Design the foot of a robot arm, 300 a year. Datum: centre of its seat, Z up, Y to the rear.

Below lies an aluminium plate with four M8 threads on a 170 mm circle, at 45° to X, and two 8 mm pins at X ±85 that stand 8 mm proud.

Above, at Z 92.7, the first joint's ring is clamped on. Its mating form is a 110 mm bore, a lip 126 mm across and 2.6 mm thick with a 30° flank behind, and a 118 mm neck. The clamp needs 7 mm of height, down to a shoulder 151 mm across. Twelve teeth point down from the ring, 1.5 mm high and 8 mm wide at the root; the one at +X is 11 mm.

The supply socket enters from the rear at Z 40, with an M20 × 1.5 thread and a hexagon of 27 mm. Its wires rise through the middle, and its earth wire ends inside. A hard stop tilts or twists the foot with 690 N m.

Nearly everything here is round, so the base is turned from 6061-T6 hollow bar. A casting would need a pattern and still be turned at both ends.

The foot is 190 mm across and tapers to the 151 mm shoulder. Inside, a room of 138 mm leaves space for the wires. The thinnest section is the neck, 4 mm thick: 690,000 / 39,500 = 17 MPa.

In a tilt the worst screw takes 690 / 0.17 = 4.1 kN. The screws sit in milled pockets, 15 mm wide for a 13 mm head, cut right up through the taper, so that screw and key come in from above. Each clamps 18 mm of metal.

One pin enters a round hole, the other an 11 mm slot, so the distance between the pins needn't be exact.

At the rear a 42 mm flat gives the socket a true seat on 13 mm of wall. The earth screw goes up into the 11 mm roof.

CAD program (build123d, mm):

```python
"""Base."""

from collections import namedtuple
from dataclasses import dataclass
from functools import cache
from math import cos, radians, sin, tan
from build123d import *

BASE_D, BASE_FOOT, BASE_ROOM_R, BASE_ROOF = 190, 17, 69, 11
BASE_PCD, BASE_HOLE, BASE_PIN, BASE_POCKET, POCKET_FLARE = 170, 8.5, 8, 15, 25
SOCKET_Z = 40
SOCKET_SEAT = 82
SOCKET_SPOT = 42
SOCKET_THREAD = 20
EARTH_R = 62
PIN_SEAT = 10
PIN_SLOT = 11
SHOULDER_H = 180.7


@dataclass(frozen=True)
class Module:
    """One size of joint. Its origin is where the axis meets the side port's; +Z points to the cap and +X to the port."""

    name: str
    # outside
    radius: float
    wall: float
    seam: float  # origin to the output's coupling face
    port: float  # origin to the port's coupling face
    gap: float  # width of a seam
    rim: float  # height of the slanted rim on the axis
    slant: float
    crown: float  # height of the cap on the axis
    crown_slant: float
    crown_r: float
    skirt: float  # height of the cap's lip
    cap_r: float  # circle of the cap's screws
    angles: tuple  # of the cap's screws and the standoffs
    pillar: int  # length of the pillars under the cap's screws
    # coupling
    lip: float
    neck: float
    bore: float
    throat: float  # of a cast port
    root: float  # radius at the foot of its neck
    port_wall: float
    lip_t: float
    tooth_h: float
    tooth_w: float
    clamp_r: float
    clamp_seat: float
    clamp_screw: int
    # gear
    gear: int
    gear_d: float
    gear_l: float
    gear_pcd: float
    pitch_d: float
    spline_d: float
    spline_w: float
    spline_pcd: float
    screw: int
    screw_l: int
    thread_l: float  # in the housing
    plate: float
    shield: float
    # motor and shaft
    stator_d: float
    rotor_d: float
    stack: float
    winding: float
    deck_t: float
    shaft: float
    tip_d: float
    tube_d: float
    tube_end: float
    tube_bearing: int
    tube_bearing_d: float
    bearing: int
    bearing_d: float
    bearing_w: float
    seal_d: float
    seal_w: float
    cam_clip_t: float  # DIN 471, in front of the wave generator
    cam_groove: float
    lead_angle: float  # of the hole for the motor's leads
    # brake and electronics
    pin_r: float
    pin_angle: float
    star_arms: int
    post_r: float
    post: int
    board_r: float
    plug_r: float
    bundle: float  # of the wires in the cable tube
    disc_d: float  # disc springs of the brake's slip clutch, nested
    disc_t: float
    disc_force: int
    discs: int
    clip_t: float  # DIN 471
    clip_groove: float
    # ratings: the motor's N m per rms ampere, the drive's rms currents, degrees a second, the gear's repeated and momentary peaks, masses
    kt: float
    amps: float
    peak_amps: float
    speed: int
    gear_peak: int
    gear_limit: int
    gear_g: int
    motor_g: int

    mouth = property(lambda m: m.gap / 2 - m.seam)
    gear0 = property(lambda m: m.mouth + m.plate)
    gear1 = property(lambda m: m.gear0 + m.gear_l)
    spline1 = property(lambda m: m.gear0 + m.spline_w)
    shoulder = property(lambda m: m.gear1 + m.shield)
    ledge = property(lambda m: m.shoulder + 2 * m.screw)
    pilot_l = property(lambda m: m.thread_l + 2 * METRIC[m.screw].pitch)
    stack0 = property(lambda m: m.shoulder + 1 + m.winding)
    stack1 = property(lambda m: m.stack0 + m.stack)
    ceiling = property(lambda m: m.stack1 + m.winding + 1.5)
    deck = property(lambda m: m.ceiling + m.deck_t)
    boss = property(lambda m: m.ceiling + m.bearing_w + 1.5)
    board = property(lambda m: m.deck + BOARD_POST)
    wire_plate = property(lambda m: m.board + BOARD_T + m.post)
    well = property(lambda m: m.deck + m.pillar)
    sleeve_r = property(lambda m: m.stator_d / 2 + m.wall)
    boss_r = property(lambda m: m.bearing_d / 2 + 3)
    hub_r = property(lambda m: m.shaft / 2 + 2.5)
    clutch_r = property(lambda m: m.disc_d / 2 + 0.3)
    washer = property(lambda m: m.deck + STAR_Z - LINING_T - WASHER_T)
    clip_top = property(lambda m: m.washer - m.discs * m.disc_t - DISC_RISE)
    shaft_end = property(lambda m: m.deck + RING_Z + RING_T)
    tube_bore = property(lambda m: m.tube_end - 2 * CABLE_TUBE_WALL)
    rated = property(lambda m: round(m.kt * m.amps * RATIO * EFFICIENCY))
    peak = property(lambda m: round(m.kt * m.peak_amps * RATIO * EFFICIENCY))
    ring_r = property(lambda m: m.shaft / 2 + 6)
    lead_r = property(lambda m: m.stator_d / 2 - 6)
    cam_seat = property(lambda m: m.shaft - 1)
    cam_face = property(lambda m: m.gear0 + 2 + CAM_RECESS)
    cam_back = property(lambda m: m.spline1 - 1 + CAM_RECESS)
    flat = property(lambda m: m.shaft / 2 - 1)
    board_flat = property(lambda m: m.board_r - 6)
    tie_angle = property(lambda m: 14 if 0 in m.angles else 0)
    pin = property(lambda m: polar(m.pin_r, m.pin_angle))
    lead = property(lambda m: polar(m.lead_r, m.lead_angle))


LARGE = Module(
    "Large", radius=75.5, wall=4.5, seam=88, port=88, gap=14, rim=53, slant=19, crown=86, crown_slant=3, crown_r=60, skirt=2.2,
    cap_r=62, angles=(0, 72, 144, 216, 288), pillar=40,
    lip=63, neck=59, bore=55, throat=50, root=0.9, port_wall=8, lip_t=2.6, tooth_h=1.5, tooth_w=8,
    clamp_r=69, clamp_seat=8, clamp_screw=20,
    gear=32, gear_d=142, gear_l=42, gear_pcd=132, pitch_d=81, spline_d=110, spline_w=17, spline_pcd=100,
    screw=5, screw_l=40, thread_l=15, plate=8, shield=4,
    stator_d=100, rotor_d=59, stack=36, winding=7, deck_t=6, shaft=25, tip_d=22,
    tube_d=18, tube_end=15, tube_bearing=6702, tube_bearing_d=21, bearing=6805, bearing_d=37, bearing_w=7, seal_d=32, seal_w=4,
    cam_clip_t=1.2, cam_groove=22.9, lead_angle=232,
    pin_r=36, pin_angle=180, star_arms=6, post_r=44, post=20, board_r=62, plug_r=45, bundle=3.7,
    disc_d=46.5, disc_t=0.7, disc_force=190, discs=2, clip_t=1.5, clip_groove=28.6,
    kt=0.21, amps=21, peak_amps=24, speed=120, gear_peak=433, gear_limit=841, gear_g=3100, motor_g=1500)
RATIO, EFFICIENCY = 101, 0.75  # 200 and 202 teeth: flexspline fixed, circular spline out
PRESS = 0.02
DOWEL_GRIP = 0.01
FLANK = 30
TEETH = 12
INDEX_EXTRA = 3
TOOTH_ROOM = 0.2
CABLE_TUBE_WALL = 1
CAM_RECESS = 1.5
BOARD_POST = 15
BOARD_T = 1.6
STAR_Z = 7.5
DISC_RISE = 0.2
LINING_T = 0.5
WASHER_T = 0.8
RING_Z = 10.5
RING_T = 3
Thread = namedtuple("Thread", "pitch core clear head counterbore key")
METRIC = {2: Thread(0.4, 1.6, 2.4, 3.8, 4, 1.5), 3: Thread(0.5, 2.5, 3.4, 5.5, 5.8, 2.5), 4: Thread(0.7, 3.3, 4.5, 7, 7.4, 3),
          5: Thread(0.8, 4.2, 5.5, 8.5, 9, 4), 6: Thread(1, 5, 6.6, 10, 11, 5), 8: Thread(1.25, 6.8, 9, 13, 14, 6), 10: Thread(1.5, 8.5, 11, 16, 17, 8)}
UP, DOWN = (Align.CENTER, Align.CENTER, Align.MIN), (Align.CENTER, Align.CENTER, Align.MAX)
CUT = Mode.SUBTRACT
Arc = namedtuple("Arc", "r z radius")  # a point of an outline that is reached by an arc


def polar(r, angle):
    return r * cos(radians(angle)), r * sin(radians(angle))


def circle_of(r, count, start=0):
    return [polar(r, start + 360 * k / count) for k in range(count)]


def profile(*corners):
    """A closed outline; a corner with a third number is chamfered by it."""
    points = []
    for before, here, after in zip(corners[-1:] + corners, corners, corners[1:] + corners[:1]):
        if len(here) == 2 or isinstance(here, Arc):
            points.append(here)
            continue
        for other in (before, after):
            end = Vector(*here[:2]) + (Vector(*other[:2]) - Vector(*here[:2])).normalized() * here[2]
            points.append((end.X, end.Y))
    return points


def section(points, plane=Plane.XZ):
    """The sketch inside an outline."""
    with BuildSketch(plane) as sketch:
        with BuildLine():
            for a, b in zip(points, points[1:] + points[:1]):
                RadiusArc(a[:2], b[:2], b.radius) if isinstance(b, Arc) else Line(a[:2], b[:2])
        make_face()
    return sketch.sketch


def drill(d, depth):
    """Holes down from the current locations."""
    Cylinder(d / 2, depth, align=DOWN, mode=CUT)


def tap(d, depth):
    """Blind threads down from the current locations; the tap drill goes two pitches further."""
    drill(d, depth)
    drill(METRIC[d].core, depth + 2 * METRIC[d].pitch)


def ream(d, depth, tight=False):
    """Blind dowel holes down from the current locations; the drill goes a little further."""
    drill(d - DOWEL_GRIP * tight, depth)
    drill(d - 0.2, depth + 0.6)


def on_top(z, points):
    return Locations(*[(x, y, z) for x, y in points])


def underneath(z, points):
    return Locations(*[Pos(x, y, z) * Rot(180, 0, 0) for x, y in points])


def coupling(m):
    """From the bore over the face and the lip to the foot of the neck."""
    root = m.lip_t + (m.lip - m.neck) * tan(radians(FLANK))
    return (m.bore, 0, 0.4), (m.lip, 0, 0.3), (m.lip, m.lip_t), (m.neck, root), (m.neck, m.gap / 2)


def tooth_widths(m):
    """Angle and root width of each tooth; the wide one sets the orientation."""
    return [(360 * k / TEETH, m.tooth_w + INDEX_EXTRA * (k == 0)) for k in range(TEETH)]


@cache
def wedges(m, height, play):
    with BuildPart() as crown:
        for angle, width in tooth_widths(m):
            root = (width + play) / 2
            tip = root - abs(height) * tan(radians(FLANK))  # flanks lean 30 degrees from the axis
            plane = Plane(Rot(0, 0, angle) * Plane.YZ.offset(m.bore - 2).location)
            extrude(section([(-root, 0), (root, 0), (tip, height), (-tip, height)], plane), m.lip - m.bore + 3, plane.z_dir)
    return crown.part


def recesses(m):
    """The teeth wedge on their flanks and stay clear of the floors."""
    return wedges(m, m.tooth_h + TOOTH_ROOM, -PRESS)


BASE_H = SHOULDER_H - LARGE.seam
BASE_TOP = Pos(0, 0, BASE_H) * Rot(180, 0, 0)
BASE_CEILING = BASE_H - LARGE.gap / 2 - BASE_ROOF
BASE_SOCKET = Pos(0, SOCKET_SEAT, SOCKET_Z) * Rot(-90, 0, 0)


def base_profile():
    m, shoulder = LARGE, BASE_H - LARGE.gap / 2
    neck = [(r, BASE_H - z, *edge) for r, z, *edge in reversed(coupling(m))]
    return profile((BASE_ROOM_R, 0, 1), (BASE_D / 2, 0, 0.5), (BASE_D / 2, BASE_FOOT), (m.radius, shoulder - 7), (m.radius, shoulder, 0.3),
                   *neck, (m.bore, BASE_CEILING, 1), (BASE_ROOM_R, BASE_CEILING))


def bolt_pocket():
    """Round behind the bolt's head, and widening outward."""
    r, x, far = BASE_POCKET / 2, BASE_PCD / 2, BASE_D / 2 + 10
    dx, dy = polar(r, 90 + POCKET_FLARE)
    wide = dy + (far - x - dx) * tan(radians(POCKET_FLARE))
    return [(far, -wide), (far, wide), (x + dx, dy), Arc(x + dx, -dy, -r)]


def pin_slot():
    """The second pin's seat is a slot, so that the two pins' distance needn't be exact."""
    with BuildSketch() as slot:
        with Locations((-BASE_PCD / 2, 0)):
            SlotOverall(PIN_SLOT, BASE_PIN)
    return slot.sketch


with BuildPart() as base:
    revolve(section(base_profile()), Axis.Z)
    add(BASE_TOP * recesses(LARGE), mode=CUT)
    with BuildSketch(Plane.XY.offset(BASE_FOOT + 1)):
        with PolarLocations(0, 4, 45):
            add(section(bolt_pocket(), Plane.XY))
    extrude(amount=BASE_H, mode=CUT)
    with on_top(BASE_FOOT + 1, circle_of(BASE_PCD / 2, 4, 45)):
        drill(BASE_HOLE, BASE_FOOT + 1)
    with underneath(0, [(BASE_PCD / 2, 0)]):
        ream(BASE_PIN, PIN_SEAT)
    extrude(pin_slot(), PIN_SEAT, (0, 0, 1), mode=CUT)
    with underneath(BASE_CEILING, [(EARTH_R, 0)]):
        tap(4, 6)
    with Locations(BASE_SOCKET):
        Cylinder(SOCKET_SPOT / 2, 20, align=UP, mode=CUT)
        drill(SOCKET_THREAD, 20)

result = base.part
```
